On top of a small quadcopter, the battery rides on a platform that students load and unload between flights.

- It rests on four 5 mm posts with M3 threads, at (±39, ±18) mm from its centre.
- The pack measures up to 105 x 35 x 25 mm and lies lengthwise along x. With a receiver it weighs 200 g.
- Straps hold the pack and must go round it at different places along its length, since the pack is moved to balance the craft.
- Hub screws at (±31, ±31) and (±41, ±41), below the platform, must stay reachable from above with a hex key.
- It is used dry, at 0 to 35 °C, close above a circuit board.
- Yearly need: 2,000.

Balancing the craft means sliding the pack, so the straps need long slots instead of fixed holes. Three slots of 66 x 6 mm run lengthwise at 14.5 mm pitch, and a strap can sit anywhere along them.

The plate is routed from 1.6 mm FR4, which is safe above a circuit board. The slots leave 24 mm of width in four strips. With 2 N at mid-span between posts 78 mm apart, stress is (2 × 78/4)/(24 × 1.6²/6) = 3.8 MPa, so thicker sheet would only add mass.

The body is 84 x 42 mm. Round ears of 6 mm radius at the posts leave 4.4 mm around each 3.2 mm hole and bring the deck to 90 x 48 mm. The nearest hub screws stay 9 mm outside the ears, centre to edge. The largest pack overlaps the slots and the post screws' heads, so it needs a thin pad and a strap round the deck's edges.

CAD program (CadQuery, mm):

```python
"""Deck."""

import cadquery as cq

SHEET = 1.6
CORNER_R = 1.2  # the least inside radius of a routed plate
M3_HOLE = 3.2
POST_PITCH = (78, 36)
DECK = (84, 42)
DECK_EAR_R = 6
DECK_SLOT, DECK_SLOT_PITCH, DECK_SLOT_R = (66, 6), 14.5, 1.5
DECK_POSTS = [(i * POST_PITCH[0] / 2, j * POST_PITCH[1] / 2) for i in (1, -1) for j in (1, -1)]

ears = cq.Workplane("XY").pushPoints(DECK_POSTS).circle(DECK_EAR_R).extrude(SHEET)

slots = (
    cq.Workplane("XY")
    .rarray(1, DECK_SLOT_PITCH, 1, 3)
    .rect(*DECK_SLOT)
    .extrude(SHEET)
    .edges("|Z")
    .fillet(DECK_SLOT_R)
)

deck = (
    cq.Workplane("XY")
    .rect(*DECK)
    .extrude(SHEET)
    .union(ears)
    .edges("|Z")
    .filter(
        lambda e: abs(abs(e.Center().x) - DECK[0] / 2) < 0.01
        or abs(abs(e.Center().y) - DECK[1] / 2) < 0.01
    )
    .fillet(CORNER_R)
    .cut(slots)
    .faces(">Z")
    .workplane(origin=(0, 0, SHEET))
    .pushPoints(DECK_POSTS)
    .hole(M3_HOLE)
)

result = deck
```
